The fixed core of a small drone motor: it stands on the arm, carries the wound stator and holds the shaft's bearings. Heights are in mm above the arm's top face. The stator has a 6.6 mm bore, is 5 high with its underside at 4.4, and its coils hang 1 mm lower. Two bearings, 2 × 5 × 2.5, run on a 2 mm shaft; one starts at 0 and the other ends at 9.6. Four M2 × 6 screws come up through the 3.6 mm arm on a 12 mm circle. The rotating bell has an 18.4 mm bore and reaches down to 3.4. Peak torque is 41 mN·m. With four motors a craft, 4,000 are needed each year.

Bearing seats decide how this is made. They must share one axis with the stator's seat, so the piece is turned from 7075-T6 bar and the feet are milled afterwards.

A tube of 6.56 mm leaves 0.02 mm all round for the stator's glue. The torque loads that bond with 0.041 / 0.0033 = 12 N over about 100 mm², which is slight. The stator rests on a 7.6 mm shoulder at 4.4. Each end of the tube is bored to 4.99 mm, 2.5 mm deep, so the bearings press in and stop against the 4.2 mm bore between them. The wall left outside the upper bearing is 0.78 mm. A small countersink starts each bearing straight.

Four lugs, 3.8 mm wide, reach out to the screws. They are 2.4 mm thick, exactly what a 6 mm screw has left after the arm, so its tip ends flush and stays 1 mm under the coils.

CAD program (FreeCAD, mm):

```python
"""Motor base."""

import math
import FreeCAD as App
import Part
from FreeCAD import Vector

M2 = 2
BOLT_CIRCLE = 12
LUG_H, LUG_W = 2.4, 3.8
TUBE_D, TUBE_H = 6.6, 9.6
BEARING_D, BEARING_W = 5, 2.5  # MR52ZZ
STATOR_Z = 4.4
GLUE = 0.02
LEAD_IN = 0.2
BEARING_SEAT_D = BEARING_D - 0.01
Z_AXIS = Vector(0, 0, 1)
MOTOR_HOLES = [App.Rotation(Z_AXIS, a).multVec(Vector(BOLT_CIRCLE / 2, 0, 0)) for a in (45, -45, 135, -135)]
BASE_HUB_D, STATOR_SEAT_D, SHOULDER_D = 9, 7.6, 4.2
FOOT_FILLET = 1.4

# One lug along +x, with its root fillets and the hub arc to the next lug
hub_r, lug_r, lug_x = BASE_HUB_D / 2, LUG_W / 2, BOLT_CIRCLE / 2
fillet_y = lug_r + FOOT_FILLET
fillet_x = math.sqrt((hub_r + FOOT_FILLET) ** 2 - fillet_y ** 2)
centre = Vector(fillet_x, fillet_y, 0)
on_hub = centre * (hub_r / (hub_r + FOOT_FILLET))
on_lug = Vector(fillet_x, lug_r, 0)
middle = centre + (on_hub + on_lug - centre * 2).normalize() * FOOT_FILLET
hub_middle = Vector(hub_r * math.cos(math.pi / 4), hub_r * math.sin(math.pi / 4), 0)

lug = [
    Part.Arc(Vector(on_hub.x, -on_hub.y, 0), Vector(middle.x, -middle.y, 0), Vector(on_lug.x, -on_lug.y, 0)),
    Part.LineSegment(Vector(on_lug.x, -on_lug.y, 0), Vector(lug_x, -lug_r, 0)),
    Part.Arc(Vector(lug_x, -lug_r, 0), Vector(lug_x + lug_r, 0, 0), Vector(lug_x, lug_r, 0)),
    Part.LineSegment(Vector(lug_x, lug_r, 0), on_lug),
    Part.Arc(on_lug, middle, on_hub),
    Part.Arc(on_hub, hub_middle, Vector(on_hub.y, on_hub.x, 0)),
]
outline = [c.toShape().rotated(Vector(0, 0, 0), Z_AXIS, angle) for angle in (45, 135, 225, 315) for c in lug]
foot = Part.Face(Part.Wire(outline)).extrude(Vector(0, 0, LUG_H))

stator_seat = Part.makeCylinder(STATOR_SEAT_D / 2, STATOR_Z)
tube = Part.makeCylinder(TUBE_D / 2 - GLUE, TUBE_H)
tube = tube.makeChamfer(0.2, [e for e in tube.Edges if e.CenterOfMass.z > TUBE_H - 0.01])
base = foot.multiFuse([stator_seat, tube]).removeSplitter()

# Bearing seats at both ends, with lead-ins, and the shoulder between them
seat_r, shoulder_r = BEARING_SEAT_D / 2, SHOULDER_D / 2
bore_profile = Part.makePolygon([
    Vector(0, 0, 0),
    Vector(seat_r + LEAD_IN, 0, 0),
    Vector(seat_r, 0, LEAD_IN),
    Vector(seat_r, 0, BEARING_W),
    Vector(shoulder_r, 0, BEARING_W),
    Vector(shoulder_r, 0, TUBE_H - BEARING_W),
    Vector(seat_r, 0, TUBE_H - BEARING_W),
    Vector(seat_r, 0, TUBE_H - LEAD_IN),
    Vector(seat_r + LEAD_IN, 0, TUBE_H),
    Vector(0, 0, TUBE_H),
    Vector(0, 0, 0),
])
bore = Part.Face(bore_profile).revolve(Vector(0, 0, 0), Z_AXIS, 360)
base = base.cut(bore)

for position in MOTOR_HOLES:
    base = base.cut(Part.makeCylinder(M2 / 2, LUG_H + 2, position - Vector(0, 0, 1)))

result = base
Part.show(result)
```
